This is the right-hand wall of a barbecue cart; it carries half of the grill above. Measure x inward from its outer face, y rearward (cart front −222, rear 256) and z up from its foot.

M6 joints:
- Floor: x 12, y −186, 17 and 220.
- Grill head, at z 533: x 12, y −150 and 185.
- Two rear panels, against a face at x 24: y 244, z 42.4, 224.4, 308.9 and 490.9. No spanner reaches behind these.
- Front cross-brace, right through: y −210, z 520.4, with a 10 mm sleeve 22.2 long inside.

Also an M4 chain screw at y −2, z 441.4, and 7 mm accessory holes at y −127 and 153, z 189 and 268, and at y −127, z 359.

Load from above is 500 N. Leaked gas and heat need 15,000 mm² of openings, low and high. Outdoors; 40,000 a year.

One piece of 0.8 mm DC01 can be both wall and frame. It is blanked and pierced in one stroke, folded and powder coated. The front and rear edges fold into posts 24 mm wide with a 22 mm return. Even if the two posts carried all 500 N on those two walls alone, that is 250 ÷ (46 × 0.8) = 7 MPa.

Flanges at foot and top take the floor and head screws in 7 mm clearance holes. The rear post gets four 9.2 mm holes for M6 rivet nuts, since nobody can hold a nut inside it; the size allows for the coating. The brace's screw passes through the whole front post, and the sleeve keeps it from crushing the post.

Twelve slots of 90 × 17 mm, in two rows near the foot and two near the top, give about 17,600 mm². The bends stop short of the corners, so the flanges fold without tearing.

The model, in FreeCAD:

```python
"""Right cart panel. Its outer face is at x = 0 and x runs outward, so the brief's x 12 is -12 here; y and z are as in the brief."""

import FreeCAD as App
import Part
from FreeCAD import Vector

T = 0.8
BEND_R = 1
EDGE = BEND_R + T  # from an outer face to the start of its bend
COATED_HOLE = 9.2
NUT_HEAD = 0.6
CLEAR_6 = 7
CLEAR_4 = 4.6
BOTH = (-1, 1)
FRONT = -222
REAR = 256
DECK = 155
CART_H = 533
POST, RETURN = 24, 22  # the corner posts, folded from the side panels
CART_Y, CART_Z = (FRONT + REAR) / 2, DECK + NUT_HEAD
DECK_YS, HEAD_YS = (-186, CART_Y, 220), (-150, 185)  # screws at the foot and the top of a side panel
VENT = (90, 17)
VENT_ZS = (29, 70)
SIDE_VENT_PITCH = 152
REAR_H, REAR_NUT, REAR_NUT_Y = 266, 91, REAR - 12  # two like rear panels, one upside down
REAR_ZS = (DECK + 1 + REAR_H / 2, DECK + 1.5 + 1.5 * REAR_H)
BRACE_Y = FRONT + 12
BRACE_ZS = (676, 716)
CHAIN_Y = -2
CHAIN_Z = 597


def block(low, high):
    """A box between two opposite corners."""
    size = [b - a for a, b in zip(low, high)]
    return Part.makeBox(*size, Vector(*low))


def edges_along(shape, axis):
    """The straight edges of a box that run along an axis."""
    return [e for e in shape.Edges if abs(e.tangentAt(e.FirstParameter).dot(axis)) > 0.99]


def round_posts(box, radius):
    """Round the four upright edges of a box."""
    return box.makeFillet(radius, edges_along(box, Vector(0, 0, 1)))


def round_flanges(box, radius):
    """Round the foot and top edges on the outer side of a box."""
    edges = [e for e in edges_along(box, Vector(0, 1, 0)) if e.CenterOfMass.x > -POST / 2]
    return box.makeFillet(radius, edges)


def holes(plane, at, diameter, places, reach=2):
    """Round cutters, reaching both ways from a plane at that height."""
    cutters = []
    for u, v in places:
        if plane == "XY":
            start, normal = Vector(u, v, at - reach), Vector(0, 0, 1)
        else:
            start, normal = Vector(at - reach, u, v), Vector(1, 0, 0)
        cutters.append(Part.makeCylinder(diameter / 2, 2 * reach, start, normal))
    return cutters


def slot(y, z, length, width, reach=2):
    """A slot cutter along y, reaching both ways from the outer face."""
    r = width / 2
    a = length / 2 - r
    p1 = Vector(-reach, y - a, z - r)
    p2 = Vector(-reach, y + a, z - r)
    p3 = Vector(-reach, y + a, z + r)
    p4 = Vector(-reach, y - a, z + r)
    wire = Part.Wire([
        Part.LineSegment(p1, p2).toShape(),
        Part.Arc(p2, Vector(-reach, y + a + r, z), p3).toShape(),
        Part.LineSegment(p3, p4).toShape(),
        Part.Arc(p4, Vector(-reach, y - a - r, z), p1).toShape(),
    ])
    return Part.Face(wire).extrude(Vector(2 * reach, 0, 0))


# the side with its corner posts
posts = round_posts(block((-POST, FRONT, EDGE), (0, REAR, CART_H - EDGE)), EDGE)
posts = posts.cut(round_posts(block((-POST + T, FRONT + T, 0), (-T, REAR - T, CART_H)), BEND_R))
posts = posts.cut(block((-POST - 1, FRONT + RETURN, 0), (-POST + 2, REAR - RETURN, CART_H)))

# the side with its foot and top flanges
flanges = round_flanges(block((-POST + 1, FRONT + EDGE, 0), (0, REAR - EDGE, CART_H)), EDGE)
flanges = flanges.cut(round_flanges(block((-POST, FRONT, T), (-T, REAR, CART_H - T)), BEND_R))

panel = posts.fuse(flanges).removeSplitter()

vents = [
    slot(CART_Y + k * SIDE_VENT_PITCH, z, *VENT)
    for k in (-1, 0, 1)
    for z in [*VENT_ZS, *[CART_H - z for z in VENT_ZS]]
]
panel = panel.cut(vents)

panel = panel.cut(
    holes("XY", 0, CLEAR_6, [(-POST / 2, y) for y in DECK_YS])
    + holes("XY", CART_H, CLEAR_6, [(-POST / 2, y) for y in HEAD_YS])
    + holes("YZ", -POST, COATED_HOLE, [(REAR_NUT_Y, z + k * REAR_NUT - CART_Z) for z in REAR_ZS for k in BOTH])
    + holes("YZ", 0, CLEAR_6, [(BRACE_Y, BRACE_ZS[0] - CART_Z)], reach=POST + 1)
    + holes("YZ", 0, 7, [(-127, 189), (-127, 268), (153, 189), (153, 268), (-127, 359)])
    + holes("YZ", 0, CLEAR_4, [(CHAIN_Y, CHAIN_Z - CART_Z)])
)

result = panel
Part.show(result)
```
